An encoder rides on the end of a servo motor's shaft, and its body must not turn with it. This piece ties the body to the motor's end shield. Angles and radii are from the shaft axis.

- Encoder: two M3 screws at radius 14 mm, 55° and 235°, on feet 5.6 mm across.
- Shield: two M2 screws at radius 19.7 mm, 30° and 210°.
- The two seats face each other 0.4 mm apart along the shaft.
- A turning hub, 11 mm across, passes through the middle.
- Room: 44.8 mm across, less bosses up to 6 mm wide round (±10.3, ±17.9).
- The shaft may shift 0.3 mm lengthwise and wobble 0.03 mm sideways; the bearings in the encoder should hardly feel it.
- Body inertia 7.6 × 10⁻⁶ kg m²; twisting resonance above 1 kHz.
- One per motor, 20,000 a year.

The tie must be stiff in twist and soft in every other needed direction. A flat flexure does this: thin leaves are stiff along their length and bend easily out of plane. It is stamped from 0.4 mm stainless spring strip, 301, which fills the gap between the seats.

A ring with a 12.2 mm hole clears the hub by 0.6 mm. Two arms, 4 mm wide, run out from the ring to opposite corners. From each corner one leaf, 1.6 mm wide, runs about 21 mm to a shield screw, and another, square to it, about 25 mm to an encoder screw. Each parallel pair bends for sideways motion in one direction, so together they allow both; twist pulls and pushes all four lengthwise.

I estimate 600 N m/rad, so the resonance is √(600 / 7.6 × 10⁻⁶) / 2π = 1.4 kHz. About 1 N should move it 0.5 mm along the shaft. Both figures need a test. The eyes have 1.1 mm of steel round each hole, and corners are rounded to 0.4 mm.

CAD program (build123d, mm):

```python
"""Tether. A flat cross flexure. A ring floats on two leaves from the shield, and two more, square to them, hold the encoder.
It has 600 N m/rad in torsion (1.4 kHz), and gives 0.5 along the shaft with 1 N and 0.03 across it with 3 N."""

from math import cos, hypot, radians, sin
from build123d import *

CLEARANCE = {2: 2.2, 2.5: 2.7, 3: 3.4, 4: 4.5}
ENCODER_CIRCLE = 28
ENCODER_ANGLE = 55
TETHER_T, TETHER_LEAF, TETHER_RING, TETHER_HOLE, TETHER_STRUT, TETHER_R = 0.4, 1.6, 19.6, 12.2, 4, 0.4
TETHER_SCREW, TETHER_ANGLE, TETHER_EYE_WALL = 19.7, 30, 1.1


def polar(r, angle):
    return r * cos(radians(angle)), r * sin(radians(angle))


ENCODER_SCREWS = [polar(ENCODER_CIRCLE / 2, ENCODER_ANGLE + turn) for turn in (0, 180)]
TETHER_SCREWS = [polar(TETHER_SCREW, TETHER_ANGLE + turn) for turn in (180, 0)]

corners = [(shield[0], encoder[1]) for shield, encoder in zip(TETHER_SCREWS, ENCODER_SCREWS)]
with BuildPart() as part:
    with BuildSketch():
        Circle(TETHER_RING / 2)
        SlotCenterPoint((0, 0), Vector(corners[0]) * (1 - 1 / hypot(*corners[0])), TETHER_STRUT)
        Circle(TETHER_HOLE / 2, mode=Mode.SUBTRACT)
        for screws, d in ((TETHER_SCREWS, 2), (ENCODER_SCREWS, 3)):
            for corner, screw in zip(corners, screws):
                SlotCenterPoint((Vector(corner) + Vector(screw)) / 2, screw, TETHER_LEAF)
            with Locations(screws):
                Circle(CLEARANCE[d] / 2 + TETHER_EYE_WALL)
                Circle(CLEARANCE[d] / 2, mode=Mode.SUBTRACT)
    extrude(amount=TETHER_T)
    fillet(part.faces().filter_by(GeomType.PLANE).edges().filter_by(Axis.Z), TETHER_R)

result = part.part
```
